- Sits in the tilt joint of a robot's wrist, between a ring gear above and the head below, and houses a cross shaft's bearings.
- Datum: lower face of the joint bearing's inner ring (90 mm bore, 16 high); up is plus. The ring rests on a spacer that stands on the head.
- Head: top at −0.25, pocket 71 mm across; ten M5 threads and two 5 mm dowel holes on an 81 mm circle, at 30° pitch, the dowels opposite each other. The dowels are m6 and pressed in here.
- Ring gear: sits on a 0.5 mm shim that lies at +20, centred in its 71 mm bore, same hole pattern.
- Cross shaft: two taper bearings, outer rings 42 × 11.5 mm, backs 5 mm apart and centred on the datum.
- 200 N m peak, in grease.
- Quantity: 3,000 a year.

Three jobs meet on one axis: centring the joint bearing, passing the gear's torque to the head, and holding the cross shaft. One piece turned from C45 keeps the diameters true to each other; the 90 mm bearing seat is ground.

The screws must squeeze the bearing's inner ring, not the head. So a 98 mm flange, 4 mm thick, bears on the ring, and the 90 mm body stops at +0.25, which leaves 0.5 mm to the head. Spigots of 70.96 mm centre the hub in the head's pocket and the gear on the hub.

Inside, a rib 5 mm wide with a 36 mm bore separates two 42 mm seats, and the bearings' outer rings back against it. The lower end is flush with its ring at −14.

Ten M5 go right through into the head. The two dowels take the torque: 200 / 0.081 = 2.5 kN each. Were the hub's dowel holes reamed to 5 mm like the head's, the pins could be 0.012 mm tight here too, with no room for errors of pitch, and the hub might not go on. So its two holes are 5.02 mm H7, which slips over the pins with at least 0.008 mm of play. The gear goes over the same pins, so its designer is asked to open its two dowel holes from 5 mm to 5.02 mm H7 as well.

The part in OpenSCAD (millimetres):

```openscad
// J5 hub.

$fn = 180;

LEAD = 0.6;  // lead-in chamfers
PLAY = 0.04;
DOWEL_SLIP = 0.02;  // the dowels are tight in the head and slip into the hub, whose holes are H7
M5_CLEAR = 5.5;
CLAMP_GAP = 0.25;  // from the inner ring's lower face up to the end of the 90 mm body, so that the flange bears on the ring, even on one that is 0.12 narrow
TAPER_OD = 42;
TAPER_W = 15;
CUP_SHOULDER = 36;
SHORT_SPACER = 5;
J5_BEARING = [90, 130, 16];
J5_BEARING_Z = 68;
J5_CIRCLE = 81;
J5_BEARING_TOP = J5_BEARING_Z + J5_BEARING[2];
J5_FLANGE = 98;
J5_FLANGE_T = 4;
J5_RING_Z = J5_BEARING_TOP + J5_FLANGE_T;
HEAD_POCKET = 71;

CROSS_TOP = 85.5;  // the back of the upper cone on the cross shaft; like J5_BEARING_Z and J5_RING_Z it counts from the wrist's centre, 68 under the datum
CROSS_SEAT = CROSS_TOP - TAPER_W - J5_BEARING_Z;
J5_HUB_FACE = J5_RING_Z - J5_BEARING_Z;

BOTTOM = -14;
TOP = J5_HUB_FACE + 4;
eps = 0.2;

// z = 0 is the datum; the 90 mm body stops 0.5 short of the head, so that the screws squeeze the bearing's inner ring and the spacer under it
module body() {
    spigot = (HEAD_POCKET - PLAY) / 2;
    journal = (J5_BEARING[0] - 0.01) / 2;
    bore = TAPER_OD / 2;

    rotate_extrude()
        polygon([
            // outside, upwards
            [28, BOTTOM],
            [28, -8],
            [spigot - LEAD, -8],
            [spigot, -8 + LEAD],
            [spigot, CLAMP_GAP],
            [journal - LEAD, CLAMP_GAP],
            [journal, CLAMP_GAP + LEAD],
            [journal, J5_BEARING[2]],
            [J5_FLANGE / 2, J5_BEARING[2]],
            [J5_FLANGE / 2, J5_HUB_FACE],
            [spigot, J5_HUB_FACE],
            [spigot, TOP - LEAD],
            [spigot - LEAD, TOP],
            // inside, downwards
            [bore + LEAD, TOP],
            [bore, TOP - LEAD],
            [bore, CROSS_SEAT],
            [CUP_SHOULDER / 2, CROSS_SEAT],
            [CUP_SHOULDER / 2, CROSS_SEAT - SHORT_SPACER],
            [bore, CROSS_SEAT - SHORT_SPACER],
            [bore, BOTTOM + LEAD],
            [bore + LEAD, BOTTOM],
        ]);
}

// A hole through the flange and the 90 mm body.
module flange_hole(d, angle) {
    rotate([0, 0, angle])
        translate([J5_CIRCLE / 2, 0, -1])
            cylinder(d = d, h = J5_HUB_FACE + 1 + eps);
}

difference() {
    body();

    // screws; here the heads bear on the gear, higher up
    for (k = [0 : 11])
        if (k % 6 != 0)
            flange_hole(M5_CLEAR, 90 + 30 * k);

    // dowels
    for (angle = [90, 270])
        flange_hole(5 + DOWEL_SLIP, angle);
}
```
